Background: the floor of a balance's glass weighing chamber. It catches spills, and the weighing pan lands on it when someone leans on the pan. Datum: x from the centreline, y from the shield's front, in mm.

Requirements:
- Lies in a moulded frame. Free half-width: 82.6 from y = 7.4 to 27, 84.6 to y = 157 (sliding glass beyond), 68.5 to y = 165.5. Ledges 2 wide carry the long sides.
- A fixed collar, 22 in diameter, comes up at (0, 89).
- Bosses for 2.9 mm screws at (0, 49) and (0, 129).
- Closes two adjusting tubes that end under it at (±33.5, 12.5), and comes out to reach them.
- An earthing spring presses up at (30, 89) with about 0.8 N and needs a conducting surface.
- The pan's rim, 90 in diameter, may land with 12 N on one side.
- Wiped with 70% ethanol; 3,000 a year.

Bare metal for the earthing spring and frequent wiping with ethanol point to stainless steel, unpainted. The ledges hold both long sides, so a flat sheet does and there are no folds to trap dirt. Laser cutting suits a flat outline with three holes and needs no press tool at 3,000 a year.

I choose 0.8 mm sheet. How far it gives under a 12 N landing on one side is to be tested.

The outline follows the frame's three widths with 0.3 to 0.5 mm of play. Its long edges stop at 84.35 mm, so the door glass passes without touching. The centre hole is 22.8 mm, which leaves 0.4 mm round the collar. Two 3.6 mm holes let the 2.9 mm screws find their bosses. Over the adjusting tubes the sheet is left whole, so it is their lid. Corners are rounded to 0.6 mm.

The part in build123d (millimetres):

```python
"""Chamber floor."""

from math import radians, tan
from build123d import *

PAN_Y = 89
GROOVE = 3.7
LIP = 2
DOOR_X = 86.5
FRONT_Y = 3.5
IN_X = DOOR_X - GROOVE / 2
FLOOR_T = 0.8
LIP_ENDS, BLOCK_X, BLOCK_Y, BAR_Y = (27, 138), 68.5, 157, 165
FLOOR_SCREWS = [(0, PAN_Y - 40), (0, PAN_Y + 40)]
COLLAR_D = 22
ON_END = (Align.CENTER, Align.CENTER, Align.MIN)
CUT = Mode.SUBTRACT


def pins(places, d, z0, z1, draft=0.0, mode=Mode.ADD, plane=Plane.XY):
    """Round bosses or holes that narrow by their draft from z0 to z1."""
    tip, start = d / 2 - abs(z1 - z0) * tan(radians(draft)), plane.offset(z0)
    turn = (0, 0, 0) if z1 > z0 else (180, 0, 0)
    with Locations(*[start * Pos(x, y) for x, y in places]):
        if draft:
            Cone(d / 2, tip, abs(z1 - z0), rotation=turn, align=ON_END, mode=mode)
        else:
            Cylinder(d / 2, abs(z1 - z0), rotation=turn, align=ON_END, mode=mode)


def both_sides(half):
    return [*half, *[(-x, y) for x, y in reversed(half)]]


FLOOR_OUTLINE = both_sides([(IN_X - LIP - 0.4, FRONT_Y + 4.2), (IN_X - LIP - 0.4, LIP_ENDS[0] + 0.4), (IN_X - 0.3, LIP_ENDS[0] + 0.4),
                            (IN_X - 0.3, BLOCK_Y - 0.4), (BLOCK_X - 0.4, BLOCK_Y - 0.4), (BLOCK_X - 0.4, BAR_Y)])

with BuildPart() as floor:
    with BuildSketch() as plan:
        Polygon(*FLOOR_OUTLINE, align=None)
        fillet(plan.vertices(), 0.6)
    extrude(amount=FLOOR_T)
    pins([(0, PAN_Y)], COLLAR_D + 0.8, 0, FLOOR_T, mode=CUT)
    pins(FLOOR_SCREWS, 3.6, 0, FLOOR_T, mode=CUT)

result = floor.part
```
